- Holds the screws that keep a spring-loaded clamp on top of a sound box.
- Datum: centre of the screw line, on the underside of the 4 mm soundboard; y runs rearward.
- Five ST3.5 x 25 tapping screws enter from above at x = 0, ±22 and ±44 mm. Each reaches 19.5 mm deep, the last 3.5 mm being its point.
- Each screw pulls upward with 470 N for the life of the product.
- The top is glued to the underside of the soundboard.
- The ends are glued to housing floors in the side walls. These are 107.0 mm apart at y = 0 and close in by 3.25° each towards the rear. The housings span y = -11.2 to 11.2.
- The back plate lies 28 mm below the soundboard and must stay free to vibrate.
- A bridge, whose nearest face is at y = -21.5, needs free soundboard beneath it.
- Indoors, 20,000 a year.

A steady pull of 470 N a screw calls for a dense wood that holds thread, so the block is beech. About 16 mm of full thread engages; pull-out is estimated at 2.6 kN, to be tested, which would put the lasting load under a fifth of it.

The block is 24 mm thick. That leaves 4.5 mm of wood below the screw tips and a 4 mm gap to the back plate. At 22 mm wide, it has 11 mm from each screw to the flanks, about three screw diameters, and stops 10.5 mm short of the bridge. The outer screws have about 9.5 mm to the ends.

It is sawn from planed strip, with the ends cut to the 3.25° taper so that they meet the housing floors squarely. The 2.5 mm pilots are drilled right through in a jig, which needs no depth stop.

The model, in CadQuery:

```python
"""Anchor block.

The origin is on the screw line, at the block's underside; the soundboard lies on its top, at z = 24.
Places along the box, such as SCREW_Y, count from the front end of the box.
"""

from math import atan, cos, tan
import cadquery as cq

LENGTH = 185
FRONT_W = 135
REAR_W = 114
SIDE_T = 9
BLOCK_W, BLOCK_T = 22, 24  # the anchor block backs the screws and leaves the bridge on the free soundboard
HOUSING = 4
TAPER = atan((FRONT_W - REAR_W) / 2 / LENGTH)
BAR_Y = 152.5
SCREWS, SCREW_PITCH, SCREW_Y = 5, 22, BAR_Y + 5.5
PILOT_D = 2.5
SCREW_XS = [(i - (SCREWS - 1) / 2) * SCREW_PITCH for i in range(SCREWS)]


def half_width(y, inset=0):
    """From the middle of the box to a face that lies inset from its side."""
    return FRONT_W / 2 - y * tan(TAPER) - inset / cos(TAPER)


BLOCK = SCREW_Y, BLOCK_W, SIDE_T - HOUSING


def cross_piece(y, width, inset, height):
    """A strip across the box, its ends sawn to the taper."""
    front = half_width(y - width / 2, inset)
    rear = half_width(y + width / 2, inset)
    return (
        cq.Workplane("XY")
        .polyline([(-front, -width / 2), (front, -width / 2), (rear, width / 2), (-rear, width / 2)])
        .close()
        .extrude(height)
    )


block = (
    cross_piece(*BLOCK, BLOCK_T)
    .faces(">Z")
    .workplane(origin=(0, 0, 0))
    .pushPoints([(x, 0) for x in SCREW_XS])
    .hole(PILOT_D)
)

result = block
```
